- Left side of the fixed cradle that a draw-out breaker slides into.
- Datum: inner face, front edge, cradle's underside. Points are (depth, height) in mm.
- Floor: 3 mm plate, reaching 36 outward. M10 bolts clamp it to the cabinet 18 outward, at depths 20 and 320.
- Rear: an insulating wall, front face at depth 340, heights 76 to 433. M8 bolts 21 outward, at heights 100 and 380.
- Inner face: steel guides at heights 30 to 77, cross beams at 15 and 430. Keep it flat; the breaker passes.
- Through the side: latch sleeve, 10 diameter (40, 46); access for a screw head of 13 (306.5, 53); M8 earth bolts (240, 116) and (262, 116); 4 mm grooved pin for a spring's loop (276, 140); lifting hook (240, 400).
- Load: allow 55 kg for the breaker. Pulled out, it puts 270 N here, 172 in front of the edge.
- 300 a year.

The side joins floor, rear wall and runner guides, and holds the breaker when it hangs out in front. I cut it from 3 mm S235 by laser and fold it twice; it is then welded into the cradle and coated with it. Both faces are masked round the earth bolts, over depths 224 to 274 and heights 98 to 134: paint there would insulate the earth contact inside and the cable lug outside.

Both folds turn outward. The inner face stays flat for the guides and the passing breaker, and the bolts can be reached from outside. The foot is 36 mm wide and lies on the floor plate, so the M10 bolts clamp both. The rear flange, also 36 mm, runs from height 76 to 433 and takes the M8 bolts.

Pulled out, the breaker tips the side about its front bolt: 270 N × 192 mm / 300 mm = 173 N on the rear one, little for M10. The plate takes this load in its own plane, where it is 430 mm deep.

The pin holds by the ridges of its grooves, so its hole needs no reaming: it is drilled to 4 H11 after coating. The model shows it as 3.98 mm.

The model, in FreeCAD:

```python
"""Cradle side left. Its inner face is x = 0 and its front edge y = 40, so y is the brief's depth + 40; z is the height.

It is built with its folds toward +x, and mirrored at the end, so that they point to -x.
"""

import FreeCAD as App
import Part
from FreeCAD import Vector

BAY_Y = 40
CRADLE_BOLT_X, CRADLE_RAIL_Y = 190, (100, 400)
CRADLE_X, CRADLE_T, CRADLE_Y, CRADLE_H, CRADLE_FOOT = 172, 3, (40, 380), 433, 208
CRADLE_SLING = (280, 400)
CRADLE_EARTH = (302, 116)
EARTH_LEAF_BOLTS = [(CRADLE_EARTH[0] - 22, CRADLE_EARTH[1]), CRADLE_EARTH]
WALL_BOLTS = [(x, z) for x in (-193, 193) for z in (100, 380)]
PULL_TRAVEL = 240
RUNNER_Z = (38, 68)
GUIDE_Y = (40, 338)
GUIDE_BLOCK = (12, 60)
RUNNER_LATCH = (80, 46)
PULL_STOP = (GUIDE_Y[0] + GUIDE_BLOCK[1] + PULL_TRAVEL + 6.5, sum(RUNNER_Z) / 2)  # a screw in each runner, whose head meets the guide block
DECK_Z = 76
SHUTTER_ANCHOR = (316, 140)


def holes(axis, points, d, start, end):
    """Cylinders along an axis: x takes points as (y, z), y as (x, z), z as (x, y)."""
    way = Vector(*[float(axis == a) for a in "xyz"])
    cylinders = []
    for a, b in points:
        base = {"x": Vector(start, a, b), "y": Vector(a, start, b), "z": Vector(a, b, start)}[axis]
        cylinders.append(Part.makeCylinder(d / 2, end - start, base, way))
    return cylinders


def folded(start, corner, end, t):
    """The section of sheet with one square bend: the points run along its outer face, the bend has the inside radius t."""
    u = (start - corner).normalize()
    v = (end - corner).normalize()
    centre = corner + (u + v) * (2 * t)
    middle = (u + v).normalize()
    outer = [centre - v * (2 * t), centre - middle * (2 * t), centre - u * (2 * t)]
    inner = [centre - u * t, centre - middle * t, centre - v * t]
    return Part.Face(Part.Wire([
        Part.makeLine(start, outer[0]),
        Part.Arc(*outer).toShape(),
        Part.makeLine(outer[2], end),
        Part.makeLine(end, end + u * t),
        Part.makeLine(end + u * t, inner[0]),
        Part.Arc(*inner).toShape(),
        Part.makeLine(inner[2], start + v * t),
        Part.makeLine(start + v * t, start),
    ]))


CRADLE_BOLTS = [(s * CRADLE_BOLT_X, y - BAY_Y) for s in (-1, 1) for y in CRADLE_RAIL_Y]
FOOT_END = CRADLE_Y[1] - 2 * CRADLE_T - 1

out = CRADLE_FOOT - CRADLE_X
foot = folded(
    Vector(0, CRADLE_Y[0], CRADLE_H),
    Vector(0, CRADLE_Y[0], CRADLE_T),
    Vector(out, CRADLE_Y[0], CRADLE_T),
    CRADLE_T,
).extrude(Vector(0, FOOT_END - CRADLE_Y[0], 0))
wall = folded(
    Vector(out, CRADLE_Y[1], DECK_Z),
    Vector(0, CRADLE_Y[1], DECK_Z),
    Vector(0, CRADLE_Y[0], DECK_Z),
    CRADLE_T,
).extrude(Vector(0, 0, CRADLE_H - DECK_Z))
side = foot.fuse(wall).removeSplitter()

cuts = holes("z", [(x - CRADLE_X, y) for x, y in CRADLE_BOLTS if x > 0], 11, 0, 2 * CRADLE_T)
cuts += holes("y", [(x - CRADLE_X, z) for x, z in WALL_BOLTS if x > 0], 9, FOOT_END, CRADLE_Y[1])
cuts += holes("x", [PULL_STOP], 16, 0, CRADLE_T)  # the runner's stop screw goes in here
cuts += holes("x", [RUNNER_LATCH], 11, 0, CRADLE_T)
cuts += holes("x", [SHUTTER_ANCHOR], 3.98, 0, CRADLE_T)
cuts += holes("x", [CRADLE_SLING], 30, 0, CRADLE_T)
cuts += holes("x", EARTH_LEAF_BOLTS, 9, 0, CRADLE_T)
side = side.cut(cuts)

result = side.mirror(Vector(0, 0, 0), Vector(1, 0, 0))
Part.show(result)
```
